This plate is the foot of a robot's pedestal and spreads its load over a concrete floor; 400 are needed a year, for a dusty indoor hall. Measured from its centre, it meets sixteen M20 anchors on a 1,090 mm circle, the first on the x axis, and carries on top a sixteen-sided steel ring, 12.7 mm thick and 736 mm across its outer flats, one of which faces the x axis; the ring is welded to it inside and out, and the inner seams have to be reached from below. Before anchoring, twelve M20 screws on a 280 mm circle higher up are also tightened from below, and in service the ring brings down an overturning moment of 30 kN m and a twist of 8.5 kN m, within a footprint of 1,350 mm.

The anchors stand well outside the ring, so the plate works as a short cantilever. The worst anchor pulls 2 × 30 / (16 × 0.545) = 6.9 kN, 177 mm from the ring's face. Over one anchor pitch at the ring, 144 mm wide, 25.4 mm of plate sees about 79 MPa. Half that thickness would see four times as much, beyond the yield of S235.

I cut it by plasma as a sixteen-sided plate, 1,224 mm across corners, with a flat facing each anchor. That leaves 55 mm from hole centre to edge. The anchor holes are drilled to 25 mm, which gives 5 mm of play for anchors set in concrete.

The 560 mm opening lets the torch reach the inner seams and passes the twelve screws with their hexagon key. It leaves a ledge of 75 mm inside the ring for the weld.

CAD program (FreeCAD, mm):

```python
"""Floor plate."""

import math
import FreeCAD as App
import Part
from FreeCAD import Vector

UP = Vector(0, 0, 1)


def polar(r, angle):
    return r * math.cos(math.radians(angle)), r * math.sin(math.radians(angle))


def ring(r, count, start=0):
    return [Vector(*polar(r, start + 360 * k / count), 0) for k in range(count)]


PLATE = 25.4
SIDES = 16
FLOOR_R = 612
FLOOR_OPENING = 560
ANCHORS = ring(545, SIDES)
ANCHOR_D = 25

corners = ring(FLOOR_R, SIDES, 180 / SIDES)
plate = Part.Face(Part.makePolygon(corners + corners[:1])).extrude(UP * PLATE)

below = Vector(0, 0, -1)
opening = Part.makeCylinder(FLOOR_OPENING / 2, PLATE + 2, below)  # the torch reaches the inner seams through it
anchor_holes = [Part.makeCylinder(ANCHOR_D / 2, PLATE + 2, p + below) for p in ANCHORS]

result = plate.cut([opening] + anchor_holes)
Part.show(result)
```
